- A hip belt's 50 mm waist strap passes round a buckle bar and comes back along itself. This part holds the loose return against the strap.
- Strap: 1.5 mm thick; the two layers lie 3 mm apart, so the pair is 6 mm thick overall.
- Position: centred 24 mm from the buckle's bar, and fixed to the standing layer.
- The return layer must slide through when the wearer adjusts the belt.
- Load: a few newtons from the flapping end.
- It lies against work clothing, in sweat and dust.
- 1,000 a year.

Little force acts here, so thin webbing is enough: 1 mm thick and 12 mm wide, laser-cut from the roll so that its ends are sealed.

The loop is a flattened ring with straight sides of 50 mm, the strap's width, and half-round ends of 3 mm inside radius. Inside it is 6 mm high, which just holds both layers, and the rounds leave 3 mm beyond each strap edge for the return layer to slide.

The flat length is 2 × 50 + 2π × 3.5, less a 0.4 mm gap: about 122 mm. Its two ends butt under the standing layer instead of lapping, so no double thickness presses on the wearer. The same stitching holds both ends to the strap.

The model, in FreeCAD:

```python
"""Waist keeper. The origin is the middle of the standing layer, 24 mm along the strap from the buckle's bar; x runs across the strap, z toward the return layer."""

import FreeCAD as App
import Part
from FreeCAD import Vector

CLOTH = 1
WEB = 1.5
WAIST_W = 50
BAR_D = 3
BAR_R = (BAR_D + WEB) / 2  # a strap's middle round a bar
KEEPER_W = 12

KEEPER_R = BAR_R + WEB / 2 + CLOTH / 2


def keeper(width):
    """A loop round a strap and its doubled end."""
    half, gap = width / 2, 0.2
    outer, inner = KEEPER_R + CLOTH / 2, KEEPER_R - CLOTH / 2

    def point(x, z):
        return Vector(x, -KEEPER_W / 2, BAR_R + z)

    def line(start, end):
        return Part.LineSegment(point(*start), point(*end)).toShape()

    def arc(start, middle, end):
        return Part.Arc(point(*start), point(*middle), point(*end)).toShape()

    profile = Part.Wire([
        line((gap, -outer), (half, -outer)),
        arc((half, -outer), (half + outer, 0), (half, outer)),
        line((half, outer), (-half, outer)),
        arc((-half, outer), (-half - outer, 0), (-half, -outer)),
        line((-half, -outer), (-gap, -outer)),
        line((-gap, -outer), (-gap, -inner)),
        line((-gap, -inner), (-half, -inner)),
        arc((-half, -inner), (-half - inner, 0), (-half, inner)),
        line((-half, inner), (half, inner)),
        arc((half, inner), (half + inner, 0), (half, -inner)),
        line((half, -inner), (gap, -inner)),
        line((gap, -inner), (gap, -outer)),
    ])
    return Part.Face(profile).extrude(Vector(0, KEEPER_W, 0))


result = keeper(WAIST_W)
Part.show(result)
```
